Cover of a steering servo's gearbox. It also fixes the servo in the car and stops the output at each end of its travel.

Zero: output axis, deck's upper rim.

- Deck: 40.3 x 20.2 mm, x -10 to 30.3, with 3.35 mm dowel sockets, 1.8 deep, round four 2 mm screws at x -7.6 and 27.9, y ±7.7. The screws reach +6.2.
- Output bearing 6 x 13 x 3.5 mm: foot at +9.3, up to 550 N.
- Bushes 4.5 x 2 mm: x 10.75 (330 N) and 19.75, foot at +9.25. The 2.5 mm pin at x 10.75 reaches +11.7.
- Output wheel: 17.1 mm across, up to +5.85. Its lug, 2.1 mm wide and 8.55 mm in radius, rises to +9.0, points to -x at neutral and must stop at 100 degrees each way under 3.5 N m.
- Wheel on x 10.75: 14.5 mm across, +6.15 to +9.05.
- Wheel on x 19.75: 14.4 mm across up to +0.7, its 9.6 mm hub up to +5.85.
- Car: opening 41 x 20.5 mm, mounting face at +0.8, 4.5 mm holes at x -14 and 34.3, y ±5.
- Arm sweeps above +14.9.
- 50,000 a year; the mould opens straight.

The car's opening and the 17.1 mm output wheel leave about 1.1 mm for each side wall at the foot; beside the stop lug it is under 1 mm. Glass-filled nylon, PA6-GF30, is stiff enough at that thickness and moulds bearing seats, stops and lugs in one shot.

Side load from the gears would rack so thin a hood. Ribs 0.8 mm thick therefore stand on the side walls between the wheels, and the bearing and bush bosses are tied to the walls.

The stop blocks reach inward to just outside the bearing's seat, so the bearing can still be pressed in between them. The lug meets each one flat with about 467 N on 2 x 2.85 mm, some 80 to 90 MPa. That is near the limit of damp nylon and has to be tested.

Four spigots, 3.4 mm thick and 1.7 long, grip the deck. The screws form their thread in them and in the corners above. The mounting lugs are 2.2 mm thick, each with a rib and a gusset at the wall. A slot on each side of the foot lets the cover be pried off.

The part in build123d (millimetres):

```python
"""Top cover. X and Y start at the output axis; Z = 0 lies 30.4 below the deck's upper rim, the brief's zero."""

import functools
import math
from typing import NamedTuple
from build123d import *

LENGTH, WIDTH, CORNER = 40.3, 20.2, 1
LEAD_END = -10
FAR_END, MID = LEAD_END + LENGTH, LEAD_END + LENGTH / 2
Z_COVER = 30.4
Z_TOP = 44
Z_RING = 45
DRAFT = 0.6
WEB = 1.2
LEAD_IN = 0.3
NYLON_PRESS = 0.035
SCREW_INSET = 2.4
SCREW_D = 2
SCREW_LENGTH = 35
Z_SCREW = 1.6
SCREWS = [(x, y) for x in (LEAD_END + SCREW_INSET, FAR_END - SCREW_INSET) for y in (SCREW_INSET - WIDTH / 2, WIDTH / 2 - SCREW_INSET)]
SCREW_PILOT = 1.7
SPIGOT_D, SPIGOT_LENGTH = 3.4, 1.7  # round each screw, the top cover is dowelled into the deck
Z_LUG, LUG_THICK, LUG_SPAN, LUG_WIDTH, LUG_CORNER = 31.2, 2.2, 54.9, 19.7, 2.2
HOLE_PITCH, HOLE_GAUGE, HOLE_D, SLOT_NECK, SLOT_MOUTH = 48.3, 10, 4.5, 2.4, 3.2
RIB_WIDTH, RIB_HIGH, GUSSET, NUB = 1.2, 0.6, 2.4, (1.4, 0.4)
PRY_X, PRY_SLOT = 28, (1.6, 0.3, 0.5)
Z_WAIST, WAIST_HALF, TOP_HALF, TOP_START = 37.5, 9.9, 8.45, -7.4
STEP_X, STEP_RUN, Z_NOSE, Z_NOSE_END = 22, 0.8, 42.6, 40.1
LEAD_CORNER, NOSE_CORNER, SHOULDER = 2.2, 3.2, 0.7
PAD_X, PAD_Y, PAD_RADII, PAD_SLOPE, Z_PAD, PAD_FLARE, PAD_DEEP = 26.8, 6.2, (3.4, 2.6), 26, 41.7, 0.5, 2
RING_D = 12
LABEL_X = 13.6
RECESS_SIZE = (15.6, 12.4, 1.8)
RECESS_DEEP = 0.2
ROOM_HALF, Z_CEILING, Z_BOSS, TIP_GAP, FACE_GAP = 9, 42.6, 39.7, 0.35, 0.3
FRAME_X, FRAME_DEEP, FRAME_THICK = (6, 15.4), 1.9, 0.8  # ribs on the side walls, between the wheels
Z_SIDE_KNEE, Z_END_KNEE, KNEE_FILLET = 38.9, 39.4, 3  # the walls' insides stand upright beside the stop lug, and lean in above it
ROOM_FILLET = 0.5  # half a wall


class Teeth(NamedTuple):
    module: float
    count: int
    shift: float
    pressure: float = 20
    backlash: float = 0.02

    @property
    def pitch_r(self):
        return self.module * self.count / 2

    @property
    def tip_r(self):
        return self.pitch_r + self.module * (1 + self.shift)

    @property
    def root_r(self):
        return self.pitch_r - self.module * (1.25 - self.shift)


SHIFT = 0.4
PINION_2, WHEEL_3 = Teeth(0.4, 10, SHIFT), Teeth(0.4, 35, -SHIFT)
PINION_3, OUTPUT_WHEEL = Teeth(0.5, 10, SHIFT, backlash=0.015), Teeth(0.5, 33, -SHIFT, backlash=0.015)
CENTRE_X = OUTPUT_WHEEL.pitch_r + PINION_3.pitch_r
SECOND_X = CENTRE_X + WHEEL_3.pitch_r + PINION_2.pitch_r
CENTRE_PIN = (2.5, 15.8)
PIN_ROOM = 0.4
BUSH_D, BUSH_LENGTH, Z_DECK_BUSH, Z_COVER_BUSH = 4.5, 2, 26.3, 39.65
Z_OUTPUT = 31.35
OUTPUT_FACE = 4.9
UPPER_BEARING = (6, 13, 3.5)
RELIEF_D = 11
RELIEF_DEEP = 0.2
STOP_WIDTH = 2.1
TRAVEL = 100
UP = (Align.CENTER, Align.CENTER, Align.MIN)
DOWN = (Align.CENTER, Align.CENTER, Align.MAX)


def level(z):
    return Plane.XY.offset(z)


def drafted(z):
    """How far a wall of the gear room has closed in at that level."""
    return (z - Z_COVER) * math.tan(math.radians(DRAFT))


def ridges(part):
    """The edges at which two faces meet in an outside corner."""
    normals = {}
    for face in part.faces():
        for edge in face.edges():
            normals.setdefault(edge, []).append(face.normal_at(edge @ 0.5))
    turns = [(edge, pair[0] - pair[-1]) for edge, pair in normals.items()]
    return [edge for edge, turn in turns if turn.length > 0.1 and not part.is_inside(edge @ 0.5 + 0.02 * turn.normalized())]


def case_outline():
    with BuildSketch(mode=Mode.PRIVATE) as outline:
        with Locations((MID, 0)):
            RectangleRounded(LENGTH, WIDTH, CORNER)
    return outline.sketch


def room_outline(wall, post):
    """Inside of a wall, less a post round each case screw."""
    with BuildSketch(mode=Mode.PRIVATE) as room:
        with Locations((MID, 0)):
            Rectangle(LENGTH - 2 * wall, WIDTH - 2 * wall)
        with Locations((MID, 0)), GridLocations(LENGTH, WIDTH, 2, 2):
            RectangleRounded(2 * (SCREW_INSET + post), 2 * (SCREW_INSET + post), post, mode=Mode.SUBTRACT)
    return room.sketch


@functools.cache
def cover_skin():
    """The top cover's outer shape, solid."""
    nose_end = FAR_END - 0.3
    nose_start = STEP_X + STEP_RUN
    z_lug_top = Z_LUG + LUG_THICK
    with BuildPart(mode=Mode.PRIVATE) as skin:
        # Hood: its end view crossed with its side view
        with BuildSketch(Plane.YZ):
            with BuildLine():
                side = Line((WIDTH / 2, Z_LUG), (WAIST_HALF, Z_WAIST))
                TangentArc(side @ 1, (TOP_HALF, Z_TOP), tangent=side % 1)
                Line((TOP_HALF, Z_TOP), (0, Z_TOP))
                Line((WIDTH / 2, Z_LUG), (0, Z_LUG))
                mirror(about=Plane.YZ)
            make_face()
        extrude(amount=LENGTH, both=True)
        with BuildSketch(Plane.XZ):
            with BuildLine():
                front = Line((LEAD_END, Z_LUG), (LEAD_END + 0.15, Z_WAIST - 0.5))
                TangentArc(front @ 1, (TOP_START, Z_TOP), tangent=front % 1)
                Polyline((TOP_START, Z_TOP), (STEP_X, Z_TOP), (nose_start, Z_NOSE), (nose_end, Z_NOSE_END), (FAR_END, Z_LUG), front @ 0)
            make_face()
        extrude(amount=WIDTH, both=True, mode=Mode.INTERSECT)
        upright = [e for e in skin.edges() if e.bounding_box().size.Z > 0.3 and abs(e.center().Y) > TOP_HALF - 1]
        fillet([e for e in upright if e.center().X < TOP_START], LEAD_CORNER)
        upright = [e for e in skin.edges() if e.bounding_box().size.Z > 0.3 and abs(e.center().Y) > TOP_HALF - 1]
        fillet([e for e in upright if e.center().X > nose_end - 0.1], NOSE_CORNER)
        roof = [f for f in skin.faces().filter_by(GeomType.PLANE) if f.normal_at().Z > 0.3]
        fillet([e for f in roof for e in f.edges() if not (STEP_X - 0.1 < e.center().X < nose_start + 0.1 and abs(e.center().Y) < 1)], SHOULDER)
        # Two oval pads on the sloping nose, which flare into it
        for y in (-PAD_Y, PAD_Y):
            for drop, flare in ((PAD_DEEP, PAD_FLARE), (0, 0)):
                with BuildSketch(Plane(Pos(PAD_X - 0.8 * flare, y, Z_PAD - drop) * Rot(0, PAD_SLOPE, 0))):
                    Ellipse(PAD_RADII[0] + flare, PAD_RADII[1] + flare)
            loft()
        # Label recess, ring round the shaft, and four small marks beside it
        with BuildSketch(level(Z_TOP)):
            with Locations((LABEL_X, 0)):
                RectangleRounded(*RECESS_SIZE)
        extrude(amount=-RECESS_DEEP, mode=Mode.SUBTRACT)
        with Locations((0, 0, Z_CEILING)):
            Cylinder(RING_D / 2, Z_RING - Z_CEILING, align=UP)
        fillet(skin.edges().group_by(Axis.Z)[-1], 0.3)
        with BuildSketch(level(Z_TOP)):
            with Locations((-0.8, 0)), GridLocations(0, 14.2, 1, 2):
                Rectangle(0.4, 1.1)
            with Locations((2, 0)), GridLocations(0, 14.2, 1, 2):
                Rectangle(1, 1.1)
        extrude(amount=0.15)
        # Foot with a slot for prying it off, and the two lugs with their open holes
        extrude(level(Z_COVER) * case_outline(), Z_LUG - Z_COVER)
        with Locations((PRY_X, 0, Z_COVER)), GridLocations(0, WIDTH - PRY_SLOT[1], 1, 2):
            Box(*PRY_SLOT, align=UP, mode=Mode.SUBTRACT)
        with BuildSketch(level(Z_LUG)):
            with Locations((MID, 0)):
                RectangleRounded(LUG_SPAN, LUG_WIDTH, LUG_CORNER)
                with GridLocations(HOLE_PITCH, HOLE_GAUGE, 2, 2):
                    Circle(HOLE_D / 2, mode=Mode.SUBTRACT)
            for way in (-1, 1):
                with Locations((MID + way * LUG_SPAN / 2, 0)), GridLocations(0, HOLE_GAUGE, 1, 2):
                    Polygon((0, -SLOT_MOUTH / 2), (0, SLOT_MOUTH / 2), (-0.8, SLOT_NECK / 2), (-3, SLOT_NECK / 2), (-3, -SLOT_NECK / 2), (-0.8, -SLOT_NECK / 2),
                            align=None, rotation=90 - 90 * way, mode=Mode.SUBTRACT)
        extrude(amount=LUG_THICK)
        # A rib on each lug, with a gusset at the wall and a nub at the tip
        for way in (-1, 1):
            wall, tip = MID + way * (LENGTH / 2 - 0.5), MID + way * (LUG_SPAN / 2 - 0.2)
            with BuildSketch(Plane.XZ):
                with BuildLine():
                    Polyline((wall, z_lug_top), (wall, z_lug_top + GUSSET), (wall + way * 3, z_lug_top + RIB_HIGH), (tip, z_lug_top + RIB_HIGH), (tip, z_lug_top), close=True)
                make_face()
                with Locations((tip - way * NUB[0] / 2, z_lug_top + RIB_HIGH)):
                    Rectangle(NUB[0], 2 * NUB[1])
            extrude(amount=RIB_WIDTH / 2, both=True)
        # Four spigots, which the case screws swell tight in the deck
        with Locations(*[(x, y, Z_COVER) for x, y in SCREWS]):
            Cylinder(SPIGOT_D / 2, SPIGOT_LENGTH, align=DOWN)
        chamfer(skin.edges().group_by(Axis.Z)[0], LEAD_IN)
    return skin.part


@functools.cache
def cover_room():
    """The gear room inside the top cover, with its seats."""
    seat_r, bush_r = (UPPER_BEARING[1] - NYLON_PRESS) / 2, (BUSH_D - NYLON_PRESS) / 2
    z_block, block_r, z_spigot = Z_OUTPUT + OUTPUT_FACE + FACE_GAP, seat_r + 0.07, Z_COVER - SPIGOT_LENGTH
    wall = WIDTH / 2 - ROOM_HALF
    with BuildPart(mode=Mode.PRIVATE) as room:
        # The room between the screw posts, crossed with its end view and its side view
        extrude(level(Z_COVER) * room_outline(wall - 0.1, 1.8), Z_CEILING - Z_COVER, taper=DRAFT)
        with BuildSketch(Plane.YZ) as end_view:
            side = [(ROOM_HALF, Z_COVER), (ROOM_HALF - drafted(Z_SIDE_KNEE), Z_SIDE_KNEE), (7.9, Z_CEILING)]
            Polygon(*side, *[(-y, z) for y, z in reversed(side)], align=None)
            fillet(end_view.vertices().group_by(Axis.Y)[1], KNEE_FILLET)
        extrude(amount=LENGTH, both=True, mode=Mode.INTERSECT)
        with BuildSketch(Plane.XZ) as side_view:
            Polygon((LEAD_END + wall, Z_COVER), (FAR_END - wall, Z_COVER), (FAR_END - wall - drafted(39), 39), (22.4, 41.3), (21.6, Z_CEILING),
                    (-6.9, Z_CEILING), (LEAD_END + wall + drafted(Z_END_KNEE), Z_END_KNEE), align=None)
            fillet(side_view.vertices().sort_by(Axis.X)[1], KNEE_FILLET)
        extrude(amount=WIDTH, both=True, mode=Mode.INTERSECT)
        # Bosses for the bearing and the two bushes, tied to the walls
        with BuildSketch(level(Z_BOSS)):
            Circle(UPPER_BEARING[1] / 2 + WEB)
            with Locations((FRAME_X[0], 0)):
                Rectangle(FRAME_X[0] + UPPER_BEARING[0] / 2, WIDTH, align=(Align.MAX, Align.CENTER))
            Rectangle(-LEAD_END, UPPER_BEARING[0], align=(Align.MAX, Align.CENTER))
            with Locations((CENTRE_X, 0), (SECOND_X, 0)):
                Circle(BUSH_D / 2 + WEB)
                Rectangle(1, WIDTH)
            Rectangle(SECOND_X, WEB, align=(Align.MIN, Align.CENTER))
        extrude(amount=Z_CEILING - Z_BOSS, mode=Mode.SUBTRACT)
        # Frames that keep the hood from racking under the gears' side load; the first runs on under the roof to the bearing's boss
        with BuildSketch(level(Z_COVER)):
            with Locations(*[(x, y) for x in FRAME_X for y in (-ROOM_HALF, ROOM_HALF)]):
                Rectangle(FRAME_THICK, 2 * FRAME_DEEP)
        extrude(amount=Z_CEILING - Z_COVER, taper=-DRAFT, mode=Mode.SUBTRACT)
        with BuildSketch(level(Z_BOSS)):
            with Locations((FRAME_X[0], 0)):
                Rectangle(FRAME_THICK + 2 * drafted(Z_BOSS), WIDTH)
        extrude(amount=Z_CEILING - Z_BOSS, taper=-DRAFT, mode=Mode.SUBTRACT)
        # Round the corners between roof, walls, posts, bosses and ribs; the faces over the wheels stay flat to their edges
        fillet([e for e in ridges(room.part) if round(e.center().Z, 2) not in (Z_COVER, Z_BOSS)], ROOM_FILLET)
        # The bearing's seat, the relief for its inner ring, and the shaft's opening
        with Locations((0, 0, Z_BOSS)):
            Cylinder(seat_r, UPPER_BEARING[2], align=UP)
            Cylinder(RELIEF_D / 2, UPPER_BEARING[2] + RELIEF_DEEP, align=UP)
            Cylinder(UPPER_BEARING[0] / 2 + 0.2, Z_RING - Z_BOSS, align=UP)
            Cone(seat_r + LEAD_IN, seat_r, LEAD_IN, align=UP)
        # Two stop blocks, backed by boss, wall and frame, which the lug meets flat; the bearing passes between them
        with BuildSketch(level(z_block)):
            inner, outer = (Vector(r, -STOP_WIDTH / 2).rotate(Axis.Z, 180 - TRAVEL) for r in (0, WIDTH / 2))
            Polygon(inner, (FRAME_X[0], inner.Y), (FRAME_X[0], outer.Y), outer, align=None)
            Circle(block_r, mode=Mode.SUBTRACT)
            with Locations((CENTRE_X, 0)):
                Circle(WHEEL_3.tip_r + TIP_GAP, mode=Mode.SUBTRACT)
            mirror(about=Plane.XZ)
        extrude(amount=Z_CEILING - z_block, mode=Mode.SUBTRACT)
        # Seats of the bushes, with room over the pins' ends, and pilot holes for the case screws
        with Locations((CENTRE_X, 0, Z_BOSS), (SECOND_X, 0, Z_BOSS)):
            Cylinder(bush_r, Z_COVER_BUSH + BUSH_LENGTH - Z_BOSS, align=UP)
            Cone(bush_r + LEAD_IN, bush_r, LEAD_IN, align=UP)
        with Locations((CENTRE_X, 0, Z_BOSS)):
            Cylinder(CENTRE_PIN[0] / 2 + 0.15, Z_DECK_BUSH + CENTRE_PIN[1] + PIN_ROOM - Z_BOSS, align=UP)
        with Locations(*[(x, y, z_spigot) for x, y in SCREWS]):
            Cone(SCREW_PILOT / 2 + 0.05, SCREW_PILOT / 2 - 0.04, Z_SCREW + SCREW_LENGTH + 0.7 - z_spigot, align=UP)
            Cone(SCREW_D / 2 + 0.05, SCREW_PILOT / 2, LEAD_IN, align=UP)
    return room.part


with BuildPart() as cover:
    add(cover_skin())
    add(cover_room(), mode=Mode.SUBTRACT)

result = cover.part
```
